- Holds a tray's sprung front handle shut, and lets it go when a button is pushed.
- Datum: axis of its fixed 2 mm pin, at mid height; x right, y rearward, in mm.
- Housing: a slot 6.4 high.
- Handle's hook: 5 high, coming from the front at the left of the pin. Its barb reaches x 0.5 and, once latched, pulls forward at y −6.1.
- Button: a rib at x 10.5 touches at y −4.4 and moves rearward by 3. Release is wanted within 2.5.
- Return spring: coil of 4 outside and 3.1 inside, axis at x 9, 9 long from its rear seat at y 6.6; 4 to 7.3 N.
- Lies close to a live circuit, so UL 94 V-0.
- Yearly need: 200,000.

A rearward push has to become a sideways release, so the piece is a bell crank. It rubs on pin, hook and button, and is moulded in flame-retardant PA6.

The tooth reaches x −0.5, which gives 1 mm of bite on the barb. That contact is centred on the pin's axis, so a pull on the handle hardly turns the catch. Turning it by about 9° clears the barb, and at x 10.5 that takes 1.7 mm of button travel.

A 45° ramp on the tooth's front lets the closing hook push it aside. The arm is 2 mm thick and runs to x 12.3, past the button's rib. A peg behind it, 2.7 mm across at its root, centres the coil.

The body is 6 mm high, 0.2 mm clear of the slot on each side. It is drafted both ways from mid height, where the mould parts. The bore is 2.2 mm, so it turns freely.

The part in CadQuery (millimetres):

```python
"""Catch."""

import cadquery as cq

DRAFT = 0.5
PIN_D = 2
CATCH_H = 6
TOOTH_Y, BITE, ARM_Y, PUSH_X, SPRING_X = -6.1, 1, (-4.4, -2.4), 10.5, 9  # from the catch's pin
HUB_R, ARM_END = 2.7, PUSH_X + 1.8

# Bell crank: the button presses the arm back, and the tooth swings off the lever's hook
tip = -BITE / 2
hub = cq.Solid.makeCone(HUB_R, HUB_R - 0.05, CATCH_H / 2)
spring_peg = cq.Solid.makeCone(1.4, 1.2, 2, pnt=cq.Vector(SPRING_X, ARM_Y[1] - 0.5, 0), dir=cq.Vector(0, 1, 0))
pin_hole = cq.Workplane("XY").circle(PIN_D / 2 + 0.1).extrude(CATCH_H / 2, both=True)
catch = (
    cq.Workplane("XY")
    .polyline([(tip, TOOTH_Y), (tip, TOOTH_Y - 0.5), (tip + 1.4, TOOTH_Y - 1.9), (3.2, TOOTH_Y - 1.9), (3.2, ARM_Y[0] - 0.5),
               (3.7, ARM_Y[0]), (ARM_END, ARM_Y[0]), (ARM_END, ARM_Y[1]), (5.2, ARM_Y[1]), (1.7, 1.7), (0, 0), (0, -2), (1, -3),
               (1, TOOTH_Y)])
    .close()
    .extrude(CATCH_H / 2, taper=DRAFT)
    .union(cq.Workplane(obj=hub))
    .mirror("XY", union=True)
    .union(cq.Workplane(obj=spring_peg))
    .cut(pin_hole)
)

result = catch
```
